- Rotating housing of an outer-rotor drone motor. It carries the magnets and must also move cooling air: 1.4 kW is lost inside.
- Datum: upper face of the shaft's flange, z up.
- Flange: 66 mm diameter, 8.5 mm thick, with a 15.95 mm spigot on top. On a 52 mm circle it has four M5 threads and, 45° from them, four M6.
- Propeller hub: flat underside at z = 6.5. Four steel bushes of 11 mm pass from it to the flange at the M6 threads.
- Magnet ring: steel, 179 mm outside, from z = -14.5 to -59.5.
- Fixed coils reach up to z = -10.5, and to 79.5 mm radius.
- Fixed base: top at z = -68.5, 86 mm radius. Air can enter above it.
- 120 N m peak, 2,300 rpm, rain.
- 800 a year.

Magnet seat and shaft bore must run true, so the bell is turned from 6061 and both are finished in one chucking. The outside is 186 mm, which leaves 3.3 mm of wall round the magnets. A short land centres the ring. Below it a 0.2 mm glue gap lets hot aluminium grow more than steel.

Cooling shapes the top. Eighteen milled vanes, 3 mm thick and 8.5 mm high, hang under a 3.5 mm web and clear the coils by 2 mm. They throw air out of eighteen slots at the rim, each about 24 mm wide. The lower edge ends 8 mm above the base to let air in.

In the middle the web thickens to 6.5 mm as a 68 mm seat for the propeller. The four bushes pass through 11.2 mm holes, so they can drive as pins: 120 N m at 26 mm radius is 1.15 kN each. The M5 heads sink 3.2 mm deep, below the hub's face.

CAD program (FreeCAD, mm):

```python
"""Motor bell. z runs up from the motor's foot: the upper face of the shaft's flange, the brief's datum, lies at z = 86.5 here."""

import math
import FreeCAD as App
import Part
from FreeCAD import Vector

CLEARANCE = {3: 3.4, 4: 4.5, 5: 5.5, 6: 6.6, 8: 9}
MAGNET_D, MAGNET_Z = 179, (27, 72)
BELL_D, BELL_Z, BELL_WEB, BELL_BEVEL, BELL_LIP = 186, (26, 90), 3.5, 4, 88.5
BELL_SLOTS, BELL_SLOT_R, BELL_SLOT_Z, BELL_SLOT_ARC = 18, 86, 79, 16
VANE_R, VANE_T, VANE_Z, VANE_CORNER = 60, 3, 78, 7
SEAT_D = 68
SEAT_Z = 93
BELL_HEADS = (10, 3.2)
PROP_PCD = 52
PROP_BORE = 16
PROP_BUSH = (6.4, 11)
PROP_BUSH_PLAY = 0.2


def ring(d, count, start=45):
    return [(d / 2 * math.cos(a), d / 2 * math.sin(a)) for a in (math.radians(start + 360 * k / count) for k in range(count))]


def holes(z, points, d, depth):
    """Cylinders that reach down from a level face at z."""
    return [Part.makeCylinder(d / 2, depth, Vector(x, y, z - depth)) for x, y in points]


def turned(profile):
    """A solid of revolution about z from (radius, z) corners."""
    points = [Vector(r, 0, z) for r, z in profile]
    face = Part.Face(Part.makePolygon(points + points[:1]))
    return face.revolve(Vector(0, 0, 0), Vector(0, 0, 1), 360)


def rounded(solid, radius):
    """The solid with all of its upright edges rounded alike."""
    return solid.makeFillet(radius, [e for e in solid.Edges if e.BoundBox.ZLength > 0.1])


def around(solid, count):
    """Evenly spaced copies about z; the first stays in place."""
    return [solid.rotated(Vector(0, 0, 0), Vector(0, 0, 1), 360 * k / count) for k in range(count)]


WEB_Z = BELL_Z[1] - BELL_WEB


def sectors(z, height, inner, outer, count, wall, corner):
    """The rounded rooms between so many radial walls; the first room lies on x."""
    def at(r, side):
        a = side * (math.pi / count - math.asin(wall / 2 / r))
        return Vector(r * math.cos(a), r * math.sin(a), z)

    outline = Part.Wire([
        Part.makeLine(at(inner, -1), at(outer, -1)),
        Part.Arc(at(outer, -1), at(outer, 0), at(outer, 1)).toShape(),
        Part.makeLine(at(outer, 1), at(inner, 1)),
        Part.Arc(at(inner, 1), at(inner, 0), at(inner, -1)).toShape(),
    ])
    room = Part.Face(outline).extrude(Vector(0, 0, height))
    return around(rounded(room, corner), count)


BELL_OUTSIDE = [(SEAT_D / 2, SEAT_Z), (SEAT_D / 2, BELL_Z[1]), (BELL_D / 2 - BELL_BEVEL, BELL_Z[1]), (BELL_D / 2, BELL_Z[1] - BELL_BEVEL), (BELL_D / 2, BELL_Z[0])]
GLUE_R, LAND_R, LAND_Z = MAGNET_D / 2 + 0.2, MAGNET_D / 2 + 0.03, MAGNET_Z[1] - 4  # a land centres the magnet ring; the thick glue line lets the hot bell grow
BELL_SKIRT = [(GLUE_R + 0.8, BELL_Z[0]), (GLUE_R, BELL_Z[0] + 0.8), (GLUE_R, LAND_Z - 1), (LAND_R, LAND_Z), (LAND_R, MAGNET_Z[1]), (BELL_LIP, MAGNET_Z[1])]
BELL_BORE = [(PROP_BORE / 2 + 0.5, WEB_Z), (PROP_BORE / 2, WEB_Z + 0.5), (PROP_BORE / 2, SEAT_Z)]
BELL_SCREWS, PROP_SCREWS, PROP_BUSH_HOLE = ring(PROP_PCD, 4, 0), ring(PROP_PCD, 4), PROP_BUSH[1] + PROP_BUSH_PLAY


def vane_rooms():
    return sectors(VANE_Z, WEB_Z - VANE_Z, VANE_R - 1.5 * VANE_CORNER, BELL_LIP, BELL_SLOTS, VANE_T, VANE_CORNER)


def bell_slots():
    width = 2 * BELL_SLOT_R * math.sin(math.radians(BELL_SLOT_ARC / 2))
    slot = Part.makeBox(12, width, SEAT_Z - BELL_SLOT_Z, Vector(BELL_SLOT_R, -width / 2, BELL_SLOT_Z))
    return around(rounded(slot, 3), BELL_SLOTS)


bell = turned([*BELL_OUTSIDE, *BELL_SKIRT, (BELL_LIP, VANE_Z), (VANE_R, VANE_Z), (VANE_R, WEB_Z), *BELL_BORE])
bell = bell.cut(vane_rooms()).removeSplitter()
bell = bell.cut(bell_slots())
bell = bell.cut(holes(SEAT_Z, PROP_SCREWS, PROP_BUSH_HOLE, SEAT_Z - WEB_Z))
bell = bell.cut(holes(SEAT_Z, BELL_SCREWS, CLEARANCE[5], SEAT_Z - WEB_Z))
bell = bell.cut(holes(SEAT_Z, BELL_SCREWS, *BELL_HEADS))

result = bell.removeSplitter()
Part.show(result)
```
